- Needed: 80 a year, one at each end of a furnace lid, to stiffen the end sheet where a gas spring pushes.
- The spring's ball sits 20 mm outside the sheet, on a 16 mm boss whose centre is 30 mm above the lid's parting plane. The sheet is 1.21 mm steel.
- Load: about 500 N with the lid shut (76 N m of lid / 2 springs / 0.075 m), parallel to the sheet. Its line leans 7° from the lid's height when shut, and 42° when open.
- Heights from the parting plane: the fold of the sheet's rim ends at 6.2 mm, and the inner face of the lid's back is at 233.8 mm.
- Room inside the sheet: 26 mm deep, and 25 mm to either side of the boss's centre.
- Surroundings: warm, moving air.

The ball's offset turns 500 N into 500 × 0.020 = 10 N m on thin sheet. A strip of that sheet 100 mm wide has a section modulus of only 24 mm³, so it would see some 410 MPa and yield.

A 20 mm square tube with a 2 mm wall has about 720 mm³, which brings the stress down to 14 MPa. Being closed, it also resists the twist that comes when the open lid's spring pushes at 42° to it. A flat bar or an angle would be much weaker there.

The post is 227.6 mm long. It starts where the rim's fold ends, so it lies flat on the sheet and not on the bend, and it reaches the lid's back. The moment is thus spread over the whole height of the end.

S235 tube welds readily to the steel sheet. Two square saw cuts finish the part, with no holes to drill.

The part in FreeCAD (millimetres):

```python
"""Lid strut post.

It lies along x, which is the lid's height; x = 0 is 120 mm above the parting plane. The face z = 0 lies on the sheet.
"""

import FreeCAD as App
import Part
from FreeCAD import Vector

SHELL_T = 1.21
BEND_R = 2
BAR = 20
BAR_WALL = 2
RIM_H = 3
LID_H = 235


def post_length(high):
    """From the fold of a shell's rim to its back."""
    return high - RIM_H - 2 * SHELL_T - BEND_R


def rounded_bar(length, w, h, z, radius):
    """A bar along x, centred on x and y, with its long edges rounded."""
    bar = Part.makeBox(length, w, h, Vector(-length / 2, -w / 2, z))
    long_edges = [e for e in bar.Edges if abs(e.Length - length) < 1e-6]
    return bar.makeFillet(radius, long_edges)


length = post_length(LID_H)
w = BAR
h = BAR
t = BAR_WALL

outer = rounded_bar(length, w, h, 0, 1.5 * t)
inner = rounded_bar(length, w - 2 * t, h - 2 * t, t, 0.5 * t)
piece = outer.cut(inner)

result = piece
Part.show(result)
```
